We need a distance piece for the head of a clamp column. Take the top face of the aluminium platen as zero. The column's 24 mm spigot comes up through it and ends at +8 mm. An aluminium bar 76 mm wide lies across two columns, centred on them, and an M12 screw pulls it down into the spigot's end. Your piece sits between platen and bar and passes that pull on, so the platen is gripped and the spigot never touches the bar.

A 5 mm sensor cable crosses under the bar with its top at +11.5 mm. It enters a 10 mm hole, 43 mm from the column's axis, which must stay open. The platen's nearest edge is 27 mm from the axis. Allow 40 kN from the screw; the clamp's own share is 2.95 kN. It's a dry indoor place. We use 160 a year.

The cable sets the height: its top is at 11.5 mm, so I make the ring 12 mm high. That also leaves 4 mm of air over the spigot, and the screw's whole pull goes through the ring.

The bore is 24.5 mm, an easy fit over the spigot, since the ring has nothing to locate. The outside is 40 mm. That stays 7 mm inside the platen's edge and 18 mm clear of the cable's hole. It also gives enough face for the aluminium: the smaller end, inside its 0.5 mm chamfer, has 723 mm², so 40 kN presses with 55 MPa.

I turn it from C45 bar and black it. Both ends are faced to length, because the bar rests on two of these and would rock or bend if they differed.

The part in CadQuery (millimetres):

```python
"""Column spacer."""

import cadquery as cq

SPIGOT_D = 24
SPACER_D = 40
SPACER_H = 12


result = (
    cq.Workplane("XY")
    .circle(SPACER_D / 2)
    .extrude(SPACER_H)
    .faces(">Z")
    .edges()
    .chamfer(0.5)
    .faces(">Z")
    .workplane()
    .hole(SPIGOT_D + 0.5)
)
```
